Four of these slide in the slots of an air motor's rotor and seal against the steel cylinder, so 24,000 are needed a year. Measured from the rotor's axis, the slots are 1.6 mm wide with their floor at 4.1 mm, the rotor's surface is at 10.94 mm, and the cylinder wall lies between 11 and 14 mm away as the rotor turns; the end plates stand 34 mm apart, and air to push the part outward enters the slots from the rear plate at radii of 4.6 to 7 mm. It runs at up to 17,000 rpm in oiled air at 6.2 bar.

Rubbing on steel at this speed asks for something light that lives on a trace of oil. Phenolic laminate does that, and it can be skimmed to thickness and routed from sheet, one outline per piece.

It is 1.5 mm thick in the 1.6 mm slot, and 33.9 mm long between plates 34 mm apart. The height of 6.7 mm comes from the tightest point: the wall at 11 mm and the floor at 4.1 leave 6.9, so about 0.2 mm stays free. At the far side it stands out 3.06 mm and its middle keeps 3.6 mm in the slot. Air then bends it with 0.62 × 3.06² / 2 = 2.9 N mm per mm of length, which is 8 N/mm².

The inner edge rises from the middle to only 3.5 mm of height at the ends. Even fully pushed in, the ends sit at 7.3 mm radius, outside the feed, so air can get underneath wherever the slot passes it.

CAD program (CadQuery, mm):

```python
"""Vane, lying flat: its outer edge is at y = 0, and the rotor's axis lies toward -y."""

import cadquery as cq

CYLINDER_L = 34
VANE_T = 1.5
VANE_H = 6.7
VANE_L = CYLINDER_L - 0.1
VANE = [(-VANE_L / 2, 0), (-VANE_L / 2, -3.5), (-7, -VANE_H), (7, -VANE_H), (VANE_L / 2, -3.5), (VANE_L / 2, 0)]

vane = (
    cq.Workplane("XY")
    .polyline(VANE)
    .close()
    .extrude(VANE_T)
    .edges("|Z and (not <Y) and (not >Y)")
    .fillet(0.5)
    .edges("|Z and <Y")
    .fillet(35)
)

result = vane
```
